This link joins a robot's shoulder drive (J2) to its elbow drive (J3), 400 mm away. Depth counts from J2's output face, away from the reducer; J3's output face is at −19.

Both outputs are 80 mm across: six M6 and six M4 threads alternate on 68 mm, two M5 on 48 mm, and a 6 mm dowel stands at 24 mm radius, in line with an M6 and at 90° to the M5s. A 96 × 3 mm disc, held by four M3 on 80 mm, hides J2's screws.

Each reducer carries a stop with buffers at 50 to 70 mm radius, filling 10° to 110° of its frame. It reaches depth 5 at J2 and −14 at J3. The link must meet the buffers when it points to −47° and 192° at J2, and to −45° and 171° at J3. A blow is up to 15 kN. The elbow's cover, at depth 1, passes under the link.

A 28.5 mm conduit runs along the outside in two clamps at 57 and 343 mm, each with screws 52 mm apart. Weight here loads J2. Thirty a year.

A stop blow of 15 kN at 60 mm radius puts 900 N m into the link. Its main load lies in its own plane, so a wide, flat plate suits it. I mill it from 6061-T6, 100 mm wide (140 mm round J2, to back the stop lug) and 25 mm thick, with its back at depth 6. That clears the J2 stop by 1 mm and the elbow's cover by 5 mm.

Rims 8 mm high stiffen the edges. Between them lies a shallow channel for the conduit, deepened at both ends to save weight. At those pockets 900 N m gives about 28 MPa, even without the rims.

Bosses on the back reach down to the two outputs and centre on them with a 3 mm deep recess. Beside each stands a stop lug, from 157° to 178° at J2 and from 155° to 199° at J3, with 5.5 mm fillets where it joins the boss.

Output screws go in from the outside, at J2 under the disc. The rims also carry eight M3 threads for a cover, should one be wanted. The edges carry no stop pad: both stops act on the lugs, so a 4.5 mm pad on one edge, 84 to 152 mm from J2, would meet nothing and add about 26 g.

The model, in CadQuery:

```python
"""Upper arm. J2's axis is at x = 0 and J3's at x = 400. J2's output face is z = 60, so z is the brief's depth plus 60."""

import math
import cadquery as cq

arm_length = 400
j2_range = (-135, 100)
j3_range = (-79, 133)
overrun = 2  # from the end of a range to its buffer
PITCH = {3: 0.5, 4: 0.7, 5: 0.8, 6: 1, 8: 1.25, 12: 1.75, 16: 1, 25: 1.5}
CLEARANCE = {3: 3.4, 4: 4.5, 5: 5.5, 6: 6.6, 8: 9, 12: 13.5}
COUNTERBORE = {3: 6.5, 4: 7.5, 5: 9.5, 6: 11, 8: 14}
lead_in = 0.5
dowel_l = {3: 8, 4: 10, 6: 16, 8: 20}  # half of a dowel lies in each piece
dowel_depth = {d: length / 2 + 0.2 for d, length in dowel_l.items()}


def circle_of(pcd, count, phase=0):
    """Points on a bolt circle."""
    turns = [math.radians(phase + 360 * k / count) for k in range(count)]
    return [(pcd / 2 * math.cos(a), pcd / 2 * math.sin(a)) for a in turns]


def polar(radius, angle):
    return circle_of(2 * radius, 1, angle)[0]


def moved(points, x, y):
    return [(px + x, py + y) for px, py in points]


main_pattern = [(6, circle_of(68, 6, 30)), (4, circle_of(68, 6)), (5, circle_of(48, 2, 120))]  # large, small and inner screws
size_32 = dict(front=9, out_d=80, out_z=19, pin=6, pin_at=(24, 30))  # the output's dowel: radius, angle
main_web = 11  # what J2's output screws clamp
sector_half = 26
sector_at = 60
buffer_sweep = 24
lug_r, lug_play, lug_root, lug_corner = (43, 70), 1, 5.5, 0.5
mark_r, mark_depth, mark_l = 1.1, 0.8, 8
line_w, line_depth = 2, 0.5  # zero marks that lie along a face
pilot = 3  # depth of the main spigots
shoulder_face = 50
j2_seat = shoulder_face - size_32["front"]  # the reducer's flange lies flush, which leaves room for the stop
arm_half, arm_back, arm_face, arm_rim = 50, 66, 91, 99
rim_w, rim_span, ramp_l = 6, (42, 358), 30
boss_x, boss_y, boss_r = [61, 158, 255, 352], 42.5, 5
groove_w, groove_floor, groove_ledge, groove_end = 6.5, 82, 0.5, 11
channel_half, channel_floor, channel_span, pocket_l, pocket_floor = 30, 86, (66, 334), 68, 74
hub_r, hub_flat, hub_angle = 70, 54, 45
disc_d, disc_t = 96, 3
disc_bolts, disc_turn = circle_of(80, 4, 45), -20  # the same four holes at both ends, turned at the shoulder
ring_d, ring_floor, eye_d, eye_floor = 86, 85, 44, 79
arm_boss_d, elbow_hub_bore = 88, 34  # the bosses that sit on the outputs of J2 and J3
clamp_x = [57, 343]
clamp_pitch = 52
j3_seat = 22


def top(z, x=0):
    """A face that looks up."""
    return cq.Workplane("XY", origin=(x, 0, z))


def bottom(z):
    """A face that looks down. Its y runs against the piece's."""
    return cq.Workplane(cq.Plane((0, 0, z), (1, 0, 0), (0, 0, -1)))


def under(points):
    return [(x, -y) for x, y in points]


def sunk(body, face, points, steps):
    """Cuts a round tool, given as (radius, depth) steps, at each point of a face."""
    profile = [(0, 0), *[(r, -depth) for r, depth in steps]]
    tool = cq.Workplane("XZ").polyline(profile).close().revolve(360, (0, 0), (0, 1)).val()
    return body.copyWorkplane(face).pushPoints(points).cutEach(lambda loc: tool.moved(loc), True)


def seat(body, face, d, depth, at=(0, 0)):
    """A bore with a lead-in."""
    return sunk(body, face, [at], [(d / 2 + lead_in, 0), (d / 2, lead_in), (d / 2, depth), (0, depth)])


def tapped(body, face, points, size, depth):
    """A blind thread, drilled three pitches deeper."""
    core, floor = (size - PITCH[size]) / 2, depth + 3 * PITCH[size]
    return sunk(body, face, points, [(size / 2, 0), (size / 2, depth), (core, depth), (core, floor), (0, floor + 0.36 * core)])


def dowelled(body, face, points, d):
    """A blind H7 hole, drilled a little deeper."""
    core, depth = d / 2 - 0.1, dowel_depth[d]
    return sunk(body, face, points, [(d / 2, 0), (d / 2, depth), (core, depth), (core, depth + 1), (0, depth + 1 + 0.36 * core)])


j3_output = j3_seat + size_32["out_z"]
j2_output = j2_seat + size_32["out_z"]
arm_screw_seats = {6: 77, 4: 74, 5: 74}  # where the heads of the elbow's screws bear
ramps = [(rim_span[0], rim_span[0] - ramp_l), (rim_span[1], rim_span[1] + ramp_l)]  # from the rim's top down to the face
arm_line = [arm_length + r for r in (ring_d / 2, arm_half)]  # zero mark of J3


def lug_span(low, high):
    """The angles between which a lug lies, if the arm is to point from low to high in its reducer's frame."""
    half = sector_half + buffer_sweep
    return sector_at + half - low + overrun, sector_at + 360 - half - high - overrun


j2_lug, j3_lug = lug_span(90 + j2_range[0], 90 + j2_range[1]), lug_span(90 - j3_range[1], 90 - j3_range[0])


def sector(x, span, end_z):
    """A piece of a ring, from the arm's back down to end_z."""
    (r_in, r_out), (start, end) = lug_r, span
    middle = (start + end) / 2
    return (
        top(arm_back, x)
        .moveTo(*polar(r_in, start))
        .threePointArc(polar(r_in, middle), polar(r_in, end))
        .lineTo(*polar(r_out, end))
        .threePointArc(polar(r_out, middle), polar(r_out, start))
        .close()
        .extrude(end_z - arm_back)
        .edges("|Z")
        .fillet(lug_corner)
    )


def boss_with_lug(body, x, reducer_seat, span):
    """On the arm's back: the seat for a reducer's output, and the lug that meets the buffers."""
    face = reducer_seat + size_32["out_z"] - pilot
    roots = [polar(arm_boss_d / 2, angle) for angle in span]
    boss = (
        top(arm_back, x)
        .circle(arm_boss_d / 2)
        .extrude(face - arm_back)
        .union(sector(x, span, face))
        .edges("|Z")
        .filter(lambda e: any(math.dist((e.Center().x - x, e.Center().y), root) < 0.01 for root in roots))
        .fillet(lug_root)
    )
    lug = sector(x, span, reducer_seat + size_32["front"] + lug_play)
    return seat(body.union(boss).union(lug), bottom(face), size_32["out_d"], pilot, (x, 0))


inner = arm_half - rim_w
thickness = arm_face - arm_back

# the hub, with a conical edge that runs out along the arm
hub_low = hub_flat + thickness * math.tan(math.radians(hub_angle))
hub_limit = (
    cq.Workplane("YZ")
    .polyline([(-hub_low, arm_back), (hub_low, arm_back), (hub_flat, arm_face), (-hub_flat, arm_face)])
    .close()
    .extrude(2 * hub_r)
    .union(
        cq.Workplane("YZ")
        .polyline([(0, arm_back), (hub_low, arm_back), (hub_flat, arm_face), (0, arm_face)])
        .close()
        .revolve(180, (0, 0), (0, 1))
    )
)
hub = (
    top(arm_back)
    .circle(hub_r)
    .extrude(thickness)
    .union(top(arm_back, hub_r).rect(2 * hub_r, 2 * arm_half).extrude(thickness))
    .edges("|Z")
    .edges("<X")
    .fillet(11)
    .intersect(hub_limit)
)
arm = top(arm_back, arm_length / 2).slot2D(arm_length + 2 * arm_half, 2 * arm_half).extrude(thickness).union(hub)

# rims with the cover's screw bosses, running out in ramps
boss_edge = boss_y - boss_r
outline = [(ramps[1][1], arm_half), (ramps[0][1], arm_half), (ramps[0][1], inner)]
for x in boss_x[:-1]:
    outline += [(x - 10, inner), (x - 3, boss_edge), (x + 3, boss_edge), (x + 10, inner)]
outline += [(boss_x[-1] - 10, inner), (boss_x[-1] - 3, boss_edge), (ramps[1][1], boss_edge)]
rim = (
    top(arm_face)
    .polyline(outline)
    .close()
    .extrude(arm_rim - arm_face)
    .edges("|Z")
    .filter(lambda e: abs(e.Center().y - inner) < 0.01 and e.Center().x > ramps[0][1] + 1)
    .fillet(3.2)
    .edges("|Z")
    .filter(lambda e: abs(e.Center().y - boss_edge) < 0.01 and e.Center().x < ramps[1][1] - 1)
    .fillet(boss_r)
)
arm = arm.union(rim).union(rim.mirror("XZ"))
for high, low in ramps:
    arm = arm.cut(
        cq.Workplane("XZ")
        .polyline([(high, arm_rim), (low, arm_face), (low, arm_rim)])
        .close()
        .extrude(arm_half, both=True)
    )

# grooves beside the ribs, the conduit's channel and its two deep ends
for start, end in zip(boss_x, boss_x[1:]):
    arm = arm.cut(
        top(groove_floor)
        .pushPoints([((start + end) / 2, hand * (inner - groove_ledge - groove_w / 2)) for hand in (1, -1)])
        .slot2D(end - start - 2 * groove_end, groove_w)
        .extrude(arm_face - groove_floor)
    )
arm = arm.cut(
    top(channel_floor, arm_length / 2)
    .rect(channel_span[1] - channel_span[0], 2 * channel_half)
    .extrude(arm_face - channel_floor)
    .edges("|Z")
    .fillet(6.5)
)
for x in (channel_span[0] + pocket_l / 2, channel_span[1] - pocket_l / 2):
    arm = arm.cut(
        top(pocket_floor, x)
        .rect(pocket_l, 2 * channel_half)
        .extrude(channel_floor - pocket_floor)
        .edges("|Z")
        .fillet(6.5)
    )
arm = tapped(arm, top(arm_rim), [(x, hand * boss_y) for x in boss_x for hand in (1, -1)], 3, 7)
arm = tapped(arm, top(arm_face), [(x, hand * clamp_pitch / 2) for x in clamp_x for hand in (1, -1)], 4, 9)

# shoulder end
arm = arm.copyWorkplane(top(arm_rim)).pushPoints([(0, 0)]).hole(disc_d + 0.6, arm_rim - arm_face + disc_t)
arm = boss_with_lug(arm, 0, j2_seat, j2_lug)
disc_seat = cq.Workplane(cq.Plane((0, 0, arm_face - disc_t), (*polar(1, disc_turn), 0), (0, 0, 1)))
for size, points in main_pattern:
    depth = arm_face - disc_t - j2_output
    arm = (
        arm.copyWorkplane(disc_seat)
        .pushPoints(points)
        .cboreHole(CLEARANCE[size], COUNTERBORE[size], depth - main_web, depth)
    )
arm = tapped(arm, disc_seat, disc_bolts, 3, 7)
pin_r, pin_angle = size_32["pin_at"]
arm = dowelled(arm, bottom(j2_output), under([polar(pin_r, pin_angle + disc_turn)]), size_32["pin"])
# a short upright groove in the hub's round face marks J2's zero
arm = arm.cut(top(arm_back).moveTo(0, -(hub_r + mark_r - mark_depth)).circle(mark_r).extrude(mark_l))

# elbow end
arm = boss_with_lug(arm, arm_length, j3_seat, j3_lug)
arm = arm.copyWorkplane(bottom(j3_output)).pushPoints([(arm_length, 0)]).hole(elbow_hub_bore, arm_back - j3_output)
arm = arm.copyWorkplane(top(arm_rim)).pushPoints([(arm_length, 0)]).hole(ring_d, arm_rim - ring_floor)
arm = arm.copyWorkplane(top(ring_floor)).pushPoints([(arm_length, 0)]).hole(eye_d, ring_floor - eye_floor)
for size, points in main_pattern:
    arm = (
        arm.copyWorkplane(top(ring_floor))
        .pushPoints(moved(points, arm_length, 0))
        .cboreHole(CLEARANCE[size], COUNTERBORE[size], ring_floor - arm_screw_seats[size], ring_floor - j3_output)
    )
arm = tapped(arm, top(ring_floor), moved(disc_bolts, arm_length, 0), 3, 7)
arm = dowelled(arm, bottom(j3_output), under(moved([polar(pin_r, pin_angle)], arm_length, 0)), size_32["pin"])
# a shallow groove in the face marks J3's zero
arm = arm.cut(
    top(arm_face, sum(arm_line) / 2)
    .slot2D(arm_line[1] - arm_line[0] + line_w, line_w)
    .extrude(-line_depth)
)

result = arm
```
